Each finger of the arm's gripper swings on one pin, and I'd like you to design that pin.

Going down from the outer face, it passes a 2 mm cover plate with a 6.4 hole, a 9 mm aluminium lug reamed to 6, a gap of 26, and a second 9 mm lug reamed to 6. In the gap sits the finger's bronze hub, 25.9 long with a bore of 6.1, which turns through 25°.

When the gripper cuts rope the hub loads the pin sideways with up to about 2.5 kN, spread along its length. There is little push along the axis, but the pin mustn't work its way out. Fitters change fingers on deck with hand tools. It runs in sea water with no grease. Two a gripper, 80 a year.

Bending settles the material. 2.5 kN spread over a 26 mm gap gives 2,500 x 26 / 8 = 8.1 N m, which is about 390 MPa in a 5.95 mm pin. Annealed 316 yields near 205, so the pin is made from cold-drawn 316 bar, which must be ordered with a yield of at least 450. Shear is only about 45 MPa.

The shank is 5.95, for a sliding fit in the reamed lugs. It is turned with stock left on and then ground, because the bronze hub runs on it without grease.

A head 9.6 across and 2 thick can't pass the cover plate's 6.4 hole. Beyond the far lug, 46 mm from the head, a groove of 5 mm diameter takes a standard E-clip, which a fitter pushes off with a screwdriver. The groove lies outside the lugs, so it doesn't weaken the loaded length. A chamfered tip helps the pin find the holes.

CAD program (FreeCAD, mm):

```python
"""Jaw pin."""

import FreeCAD as App
import Part
from FreeCAD import Vector

JAW_HALF = 22
JAW_PIN_D = 6
JAW_PLATE_T = 2

PIN_PLAY, PIN_RECESS = 0.05, (0.6, 1)  # the recess in the head: across, in diameters, and deep


def groove(z, width, floor_r, mouth_r):
    """The ring to cut away for a groove centred on z."""
    base = Vector(0, 0, z - width / 2)
    return Part.makeCylinder(mouth_r, width, base).cut(Part.makeCylinder(floor_r, width, base))


def headed_pin(d, grip, clip, clip_t):
    """The head's underside at z = 0, with a groove for a DIN 6799 clip beyond the grip."""
    r, end = (d - PIN_PLAY) / 2, -grip - clip_t - 2
    head = Part.makeCylinder(0.8 * d, 1.4)
    head_chamfer = Part.makeCone(0.8 * d, 0.8 * d - 0.6, 0.6, Vector(0, 0, 1.4))
    shank = Part.makeCylinder(r, -end - 1, Vector(0, 0, end + 1))
    tip = Part.makeCone(r - 0.6, r, 1, Vector(0, 0, end))
    pin = head.multiFuse([head_chamfer, shank, tip]).removeSplitter()

    pin = pin.cut(groove(-grip - 0.2 - clip_t / 2, clip_t + 0.1, clip / 2, d))
    recess = Part.makeCylinder(PIN_RECESS[0] * d / 2, PIN_RECESS[1], Vector(0, 0, 2 - PIN_RECESS[1]))
    return pin.cut(recess)


result = headed_pin(JAW_PIN_D, 2 * JAW_HALF + JAW_PLATE_T, 5, 0.7)
Part.show(result)
```
